Inside a robot's leg drive, this shaft joins the motor to a 160:1 strain-wave reducer and to a holding brake. Positions run rearward along the axis, in mm, from the rear side of the front bearing.

- Wave generator hub, -24 to -10.5, and brake disc hub, 35 to 44.9: both 25 bore, with the bore's form ordered to suit.
- Seal lip on 25 diameter, -10.2 to -7.2.
- Ball bearings 25 x 37 x 7, at -7 to 0 and 26 to 33.
- Magnet rotor, 28.05 bore, 1 to 25, bonded.
- Encoder ring, 25.05 bore, 46.3 to 48.3, bonded.
- A 20 mm cable tube runs through the middle and turns at another speed.
- Torque: 6.1 N m at peak from the motor, 5 N m from the brake; 1,600 rpm.

We need 3,000 a year.

The cable tube sets the bore: 21 mm gives it 0.5 mm all round. With 25 mm bearings outside, only 2 mm of wall remains, so a keyway is out. A plain press fit could slip at its loose limit. I mill two flats at each end, 0.5 mm deep, and have the hubs made to match. The wall there is still 1.5 mm, and 6.1 N m gives about 5 MPa of shear. On the wave generator's flats the mean pressure is about 28 MPa, which 42CrMo4 takes easily.

The shaft is turned from bar, 72.3 mm long. Its middle is 28 mm in diameter and 26 mm long. It seats the magnets, and its two ends are the shoulders for the bearings. The journals are 25.015 mm for a light press.

The front flats stop at -10.5, so the seal runs on a full round surface. Where the flats end, a step stops each hub.

The part in FreeCAD (millimetres):

```python
"""Motor shaft 32. Two flats at each end carry the torque; wave generator and brake hub stop on their shoulders.

z runs rearward from the drive's output face; the rear side of the front bearing, the brief's zero, lies at z = 72.
"""

import FreeCAD as App
import Part
from FreeCAD import Vector

Z = Vector(0, 0, 1)
BOTH = (1, -1)
FAR = 900  # beyond every piece
EDGE = 0.3  # lead-in on turned edges
PRESS = 0.015

NOSE = 2
SHAFT_FLAT, WAVE_REACH = 0.5, 16  # depth of the motor shaft's flats; from the housing to the shaft's end at most

disc = 13.5  # thickness of the output disc
tube = 20  # cable tube
shaft_d, bearing_width = 25, 7
race_width = 10
reducer_length = 50.5
motor_length = 24
brake_length = 12

race_z = disc + race_width
housing_z = disc + reducer_length
shaft_z = max(race_z + 1, housing_z - WAVE_REACH)
wave_z = housing_z - NOSE - 0.5  # rear end of wave generator and flexspline
motor_z = housing_z + 1 + bearing_width
cup_z = motor_z + motor_length + 4
brake_z = cup_z + bearing_width - 1
encoder_z = brake_z + brake_length
blank = False

journal = (shaft_d + PRESS) / 2
collar = (shaft_d + 3) / 2
bore = (tube + 1) / 2
collar_end = cup_z - NOSE
shaft_end = encoder_z + 2.3

profile = [
    (bore + EDGE, shaft_z),
    (journal - EDGE, shaft_z),
    (journal, shaft_z + EDGE),
    (journal, motor_z),
    (collar - EDGE, motor_z),
    (collar, motor_z + EDGE),
    (collar, collar_end - EDGE),
    (collar - EDGE, collar_end),
    (journal, collar_end),
    (journal, shaft_end - EDGE),
    (journal - EDGE, shaft_end),
    (bore + EDGE, shaft_end),
    (bore, shaft_end - EDGE),
    (bore, shaft_z + EDGE),
]
points = [Vector(r, 0, z) for r, z in profile]
shaft = Part.Face(Part.makePolygon(points + points[:1])).revolve(Vector(0, 0, 0), Z, 360)

if not blank:
    flat = shaft_d / 2 - SHAFT_FLAT
    for low, high in ((0, wave_z), (brake_z + 1, FAR)):
        for s in BOTH:
            x = flat if s > 0 else -flat - FAR
            shaft = shaft.cut(Part.makeBox(FAR, 2 * FAR, high - low, Vector(x, -FAR, low)))

result = shaft
Part.show(result)
```
